In a drone's three-axis camera gimbal this piece links the pan motor above the camera to the roll motor behind it. Take the middle of the camera head, a ball of 70 mm, as datum: the pan motor's face looks down at 42 mm above, and the roll motor's rear face lies 51.5 mm behind. Both motors are 28 mm across, with a hollow shaft and three M2 threads on an 18 mm circle, and their axes must cross squarely at the datum. Seven 1 mm leads run from the pan motor's shaft to the roll motor without rubbing on the head. Wherever they pass through the metal, a nylon liner, 6 mm outside and 5 mm inside, keeps them off its edges. Mechanical stops must end pan beyond 150°, against a fixed screw 16.6 mm from the pan axis (15 ahead, 7 to the right), and roll beyond 40°, against the yoke's rear strip, which is 20 mm high and lies 37.5 to 40.5 mm behind the datum. Yoke and head weigh about 0.2 kg and see 10 g in landings; flexing would upset the motors' control. 100 a year.

An L reaches from above the head to behind it. Milled from solid it would mostly be chips, so it is a laser-cut blank of 3 mm 5052 with one bend. This alloy bends without cracking, here round an inside radius of 16 mm.

The strip is 26 mm wide with round ends. Its underside passes 4 mm above the ball. In a landing 20 N acts 51.5 mm from the upright leg: 1.03 N m, over the 26 mm³ left beside the roll motor's cable hole and a screw hole, is 39 MPa. Stiffness matters more. I estimate a first mode near 55 Hz, to be tested.

A brake can't hold two motor seats square, so the holes are drilled after bending, in a jig. Each seat has three 2.4 mm holes and a 6 mm cable way. A third way, 24 mm behind the pan axis, takes the leads up and round the outside of the bend, clear of the head. Two press holes for 2.5 mm dowels, one in each leg, provide the stops.

The part in FreeCAD (millimetres):

```python
"""Pan arm. Bent from aluminium sheet, like the yoke: the head sags 0.04 on it, and rings at about 55 Hz, above the motors' loops."""

import math
import FreeCAD as App
import Part
from FreeCAD import Vector

TUBE_Z = 245  # height of the drone's frame tubes above the ground
CLEAR = {2: 2.4, 2.5: 2.9, 3: 3.4, 4: 4.5, 5: 5.5}
PIN_LEAD = 0.3
PRESS = 0.02
T = 2
DECK_GAP = 38
UPPER_Z = TUBE_Z + DECK_GAP / 2
HEAD_Z = 174
GIMBAL_POST_H = 25
DAMPER_H = 8
GM_H = 11
GM_PCD = 18
GM_ANGLES = (60, 180, 300)
YOKE_BACK = 37.5
YOKE_T = 3
PAN_W, PAN_R, PAN_WAY_Y, GM_WAY = 26, 16, 24, 6
STOP_PIN, PAN_STOP, ROLL_STOP = 2.5, (7, 15), 16  # dowels in the pan arm end pan at 169 degrees and roll at 45
CRADLE_Z = UPPER_Z - GIMBAL_POST_H - T
SWING_Z = CRADLE_Z - DAMPER_H - T
PAN_TOP = SWING_Z - GM_H - HEAD_Z
ROLL_BACK = YOKE_BACK + YOKE_T + GM_H


def sin(angle):
    return math.sin(math.radians(angle))


def cos(angle):
    return math.cos(math.radians(angle))


def circle(radius, angles):
    return [(radius * cos(a), radius * sin(a)) for a in angles]


def rod(at, way, d, length):
    return Part.makeCylinder(d / 2, length, at, way)


def bore(part, at, way, d, depth, lead_in=0):
    part = part.cut(rod(at, way, d, depth))
    if lead_in:
        part = part.cut(Part.makeCone(d / 2 + lead_in, d / 2, lead_in, at, way))
    return part


GM_SCREWS = circle(GM_PCD / 2, GM_ANGLES)
PAN_PLANE = App.Placement(
    Vector(0, 0, PAN_TOP + GM_H),
    App.Rotation(Vector(0, 1, 0), Vector(1, 0, 0), Vector(0, 0, -1), "ZXY"),
)
ROLL_PLANE = App.Placement(
    Vector(0, ROLL_BACK, 0),
    App.Rotation(Vector(-1, 0, 0), Vector(0, 0, -1), Vector(0, -1, 0), "ZXY"),
)


def cut_motor_seat(part, plane, rotor, grip=YOKE_T):
    """Screw holes and cable way for a gimbal motor's rotor or stator."""
    z, side = (GM_H, 1) if rotor else (0, -1)
    way = plane.Rotation.multVec(Vector(0, 0, side))
    part = bore(part, plane.multVec(Vector(0, 0, z)), way, GM_WAY, grip)
    for x, y in GM_SCREWS:
        part = bore(part, plane.multVec(Vector(x, y, z)), way, CLEAR[2], grip)
    return part


back = ROLL_BACK + YOKE_T
bend_y = ROLL_BACK - PAN_R
bend_z = PAN_TOP - YOKE_T - PAN_R


def at_side(y, z):
    return Vector(-PAN_W / 2, y, z)


def bend_middle(radius):
    return at_side(bend_y + radius * cos(45), bend_z + radius * sin(45))


side_view = Part.Wire([
    Part.LineSegment(at_side(0, PAN_TOP), at_side(0, PAN_TOP - YOKE_T)).toShape(),
    Part.LineSegment(at_side(0, PAN_TOP - YOKE_T), at_side(bend_y, PAN_TOP - YOKE_T)).toShape(),
    Part.Arc(at_side(bend_y, PAN_TOP - YOKE_T), bend_middle(PAN_R), at_side(ROLL_BACK, bend_z)).toShape(),
    Part.LineSegment(at_side(ROLL_BACK, bend_z), at_side(ROLL_BACK, 0)).toShape(),
    Part.LineSegment(at_side(ROLL_BACK, 0), at_side(back, 0)).toShape(),
    Part.LineSegment(at_side(back, 0), at_side(back, bend_z)).toShape(),
    Part.Arc(at_side(back, bend_z), bend_middle(PAN_R + YOKE_T), at_side(bend_y, PAN_TOP)).toShape(),
    Part.LineSegment(at_side(bend_y, PAN_TOP), at_side(0, PAN_TOP)).toShape(),
])
arm = Part.Face(side_view).extrude(Vector(PAN_W, 0, 0))
arm = arm.fuse(rod(Vector(0, 0, PAN_TOP), Vector(0, 0, -1), PAN_W, YOKE_T)).removeSplitter()
arm = arm.fuse(rod(Vector(0, ROLL_BACK, 0), Vector(0, 1, 0), PAN_W, YOKE_T)).removeSplitter()
arm = cut_motor_seat(arm, PAN_PLANE, True)
arm = cut_motor_seat(arm, ROLL_PLANE, False)
arm = bore(arm, Vector(0, PAN_WAY_Y, PAN_TOP), Vector(0, 0, -1), GM_WAY, YOKE_T)
arm = bore(arm, Vector(*PAN_STOP, PAN_TOP), Vector(0, 0, -1), STOP_PIN - PRESS, YOKE_T, PIN_LEAD)
arm = bore(arm, Vector(0, back, ROLL_STOP), Vector(0, -1, 0), STOP_PIN - PRESS, YOKE_T, PIN_LEAD)

result = arm
Part.show(result)
```
